The outer half of a drone's spray boom folds forward for transport. This part sits on the end of that half and turns on the fixed half.

Datum: the upright pivot, on the boom's axis.
- Fixed half: a 24 mm square block with a level tongue, 9.9 mm thick, of radius 22.5 mm. The tongue has a hole for an M6 pivot bolt and two 5.05 mm lock holes, 16 mm from the pivot: one straight outboard, one 75° rearward of that.
- The block's shoulder has two stop faces, 12 mm from the pivot: one square to the boom, one for the folded position.
- Outer half: a tube with an 18 mm bore, starting 30 to 40 mm from the pivot.
- Travel 0 to 75°, locked at both ends by one 5 mm pin.
- Load: 4 N m of weight in a 3 g landing; 30 N by hand at the tip, 896 mm out.
- Spray. 400 a year.

A fork round the tongue holds the pin and pivot on both sides. The head is 24 mm thick with a 10 mm slot, which leaves two 7 mm cheeks and 0.1 mm of play. The slot ends at 27 mm, clear of the tongue's 22.5.

One inner corner is square and meets the shoulder when the boom is straight. The other has a 12 mm radius, so that it rolls past as the boom folds forward. A lobe at the rear carries a single 5.05 mm lock hole, 16 mm out and 75° rearward. It lines up with one tongue hole when spread and the other when folded.

The pin's short lever is the hard point: 30 N at the tip becomes 30 x 896 / 16 = 1.7 kN. Over two cheeks that is 24 MPa, which 6061-T6 takes easily.

A 17.7 mm spigot, 30 long, is bonded into the tube with 0.15 mm of glue all round. The head is milled, the spigot turned, and the fork slotted last.

The part in build123d (millimetres):

```python
"""Boom plug. A fork: its square corner stops the boom straight, its round one lets it fold forward, and the lobe carries the lock pin."""

import math
from build123d import *

LEAD_IN = 0.5
ROOT_FILLET = 4.2
BOOM_FOLD = 75
KNUCKLE_W = 24
PLUG_HEAD = 20
PLUG_L = 30
PLUG_D = 17.7
BOOM_HOLE = 6.1
BOOM_SLOT = 10
BOOM_SLOT_X = 27
QUADRANT_R = 22.5
QUADRANT_X = -3
LOCK_R = 16
LOCK_HOLE = 5.05
X = Vector(1, 0, 0)
Z = Vector(0, 0, 1)
UP = (Align.CENTER, Align.CENTER, Align.MIN)


def sin(a):
    return math.sin(math.radians(a))


def cos(a):
    return math.cos(math.radians(a))


def turned(x, y, a):
    return x * cos(a) - y * sin(a), x * sin(a) + y * cos(a)


LOCK_HOLES = [turned(LOCK_R, 0, a) for a in (-BOOM_FOLD, 0)]


def aim(at, way):
    """A place whose z points along way."""
    return Plane(origin=at, z_dir=way).location


def rod(d, at, way, length, mode=Mode.ADD):
    with Locations(aim(at, way)):
        Cylinder(d / 2, length, align=UP, mode=mode)


def drill(d, at, way, depth):
    rod(d, at, way, depth, Mode.SUBTRACT)


def outline(points):
    """A closed outline through (x, y) or (x, y, corner radius)."""
    corners = [p[:2] for p in points]
    area = sum(a[0] * b[1] - a[1] * b[0] for a, b in zip(corners, corners[1:] + corners[:1]))
    with BuildSketch() as sketch:
        Polygon(*(corners if area > 0 else corners[::-1]), align=None)
        for x, y, *radius in points:
            if radius and radius[0]:
                fillet(sketch.vertices().sort_by_distance((x, y, 0))[0], radius[0])
    return sketch.sketch


h, end = KNUCKLE_W / 2, KNUCKLE_W / 2 + PLUG_HEAD
cheek = outline([(-h, -h), (QUADRANT_X, -h, ROOT_FILLET), (QUADRANT_X, -QUADRANT_R, 5), (h, -QUADRANT_R, 5), (QUADRANT_R, -h, 5), (end, -h), (end, h), (-h, h, h)])
slot = outline([(-end, -BOOM_SLOT / 2), (BOOM_SLOT_X, -BOOM_SLOT / 2, ROOT_FILLET), (BOOM_SLOT_X, BOOM_SLOT / 2, ROOT_FILLET), (-end, BOOM_SLOT / 2)])
with BuildPart() as plug:
    extrude(cheek, h, both=True)
    extrude(Plane.XZ * slot, end, both=True, mode=Mode.SUBTRACT)
    drill(BOOM_HOLE, -Z * h, Z, KNUCKLE_W)
    drill(LOCK_HOLE, (*LOCK_HOLES[0], -h), Z, KNUCKLE_W)
    rod(PLUG_D, X * end, X, PLUG_L)
    chamfer(plug.edges().sort_by(Axis.X)[-1], LEAD_IN)

result = plug.part
```
